Fuses and the battery's plug on a patrol robot are reached through an opening in the hull's sloping stern, 200 x 100 mm with 8 mm corners. A flat 2 mm aluminium cover of 240 x 140 mm shuts it and must keep out rain, track spray and hose jets (IP55), also after being opened many times. About the opening's centre, ten M4 screws with seals under their heads hold the cover: at 110 and 37 mm either side along both long edges, 60 mm off the middle, and one halfway along each short edge, 110 mm out. Each passes a metal ring, 10 mm outside and 2 mm high, which sets the gap under the cover. The rings are bonded to the cover, so that none falls among the fuses when it comes off. Design what fills that gap; sixty a year.

Sheet metal is never quite flat, so the gap wants something soft that follows it at little force. I choose closed-cell EPDM foam, 3 mm thick. The rings stop the cover at 2 mm, which squeezes the foam by a third every time, however hard the screws are turned, so it is not crushed when the hatch is shut again.

The shape is a single frame, 240 x 140 mm outside and 200 x 100 mm inside, laser-cut from sheet without a joint that could leak. Its border is 20 mm wide. The holes are 10.5 mm, so that the rings drop in without pinching the foam, and 4.75 mm of it remain on either side of each. It is bonded to the cover and comes off with it.

The part in OpenSCAD (millimetres):

```openscad
// Stern seal.

$fn = 96;

GASKET = 3;
STOP_RING_HOLE = 10.5;
STERN_HATCH = [200, 100];  // the way to both fuses and the pack's plug
HATCH_LAP = 20;
HATCH_SCREWS = [
    for (k = [-1, 0, 1])
        for (i = k == 0 ? [-1, 1] : [-1, -1/3, 1/3, 1])
            [i * (STERN_HATCH[0] + HATCH_LAP) / 2, k * (STERN_HATCH[1] + HATCH_LAP) / 2]
];

// Round holes at the given places.
module holes(places, diameter) {
    for (p = places)
        translate(p) circle(d = diameter);
}

module plate(size, radius = 8) {
    offset(r = radius)
        square([size[0] - 2 * radius, size[1] - 2 * radius], center = true);
}

module hatch_plate(opening, places, hole) {
    difference() {
        plate([opening[0] + 2 * HATCH_LAP, opening[1] + 2 * HATCH_LAP]);
        holes(places, hole);
    }
}

module seal(opening, places) {
    linear_extrude(height = GASKET)
        difference() {
            hatch_plate(opening, places, STOP_RING_HOLE);
            plate(opening);
        }
}

seal(STERN_HATCH, HATCH_SCREWS);
```
